A small metering pump hangs on its port block, and the block needs a foot to stand on a steel base plate. Datum: the plate's top, under the block's middle, x across, mm.

The plate has M8 threads at x ±48 and 5.08 holes for pins at x ±9. The block is 66 wide and 16 deep, with its underside at height 10. In that underside are M6 threads, 12 deep, at x ±20 and slip holes for 5 mm pins, 10.5 deep, at x ±9. The next pump stands 127 to the side, the plate's edge is 36 ahead and a cover begins 44 behind.

The pump weighs about 2 kg, and a stalled motor twists it with 2.2 N m. Its shaft has to line up with the motor's within 0.15. Two go in each machine, so make it for 400 a year.

The gap is 10 mm, so the foot is a length of 10 mm bright flat bar in S235. It is sawn to 120 x 36 mm, with no milling. The bar's thickness counts toward the shaft's 0.15 mm, so each delivery is measured before it is cut.

At 120 mm it stays 7 mm from the next pump's foot. The M8 washers, 16 mm across, clear the block by 7 mm, so a key gets in. A stall puts only 2.2 / 0.096 = 23 N on a bolt.

The M6 screws into the block come from below, with their heads sunk. Two reamed holes hold 30 mm pins by a press fit. The pins reach 10 mm up into the block and 10 mm down into the plate, where the play in the 5.08 holes lets the pump settle in line before it is bolted down.

The model, in FreeCAD:

```python
"""Pump foot."""

import FreeCAD as App
import Part
from FreeCAD import Vector

SIDES = (-1, 1)
CLEARANCE = {3: 3.4, 4: 4.5, 5: 5.5, 6: 6.6, 8: 9}
SUNK_HEAD = 2.24  # ISO 10642 head over thread diameter
DOWEL = 5
PRESS = -0.02
LEAD_IN = 0.4
PUMP_FOOT, PUMP_FOOT_BOLT_X, PUMP_FOOT_SCREW_X = (120, 36, 10), 48, 20
FOOT_DOWEL_X = 9


def drill(x, d, depth):
    return Part.makeCylinder(d / 2, depth, Vector(x, 0, 0))


def ream(x, d, depth):
    """A through hole with its lead-in at the top."""
    bore = Part.makeCylinder(d / 2, depth - LEAD_IN, Vector(x, 0, 0))
    lead = Part.makeCone(d / 2, d / 2 + LEAD_IN, LEAD_IN, Vector(x, 0, depth - LEAD_IN))
    return bore.fuse(lead)


def countersink(x, size, depth):
    """A through hole with its countersink at the bottom."""
    d, head = CLEARANCE[size], SUNK_HEAD * size
    sink = (head - d) / 2
    cone = Part.makeCone(head / 2, d / 2, sink, Vector(x, 0, 0))
    bore = Part.makeCylinder(d / 2, depth - sink, Vector(x, 0, sink))
    return cone.fuse(bore)


wide, deep, thick = PUMP_FOOT
foot = Part.makeBox(wide, deep, thick, Vector(-wide / 2, -deep / 2, 0))
for s in SIDES:
    foot = foot.cut(drill(s * PUMP_FOOT_BOLT_X, CLEARANCE[8], thick))
    foot = foot.cut(ream(s * FOOT_DOWEL_X, DOWEL + PRESS, thick))
    foot = foot.cut(countersink(s * PUMP_FOOT_SCREW_X, 6, thick))

result = foot
Part.show(result)
```
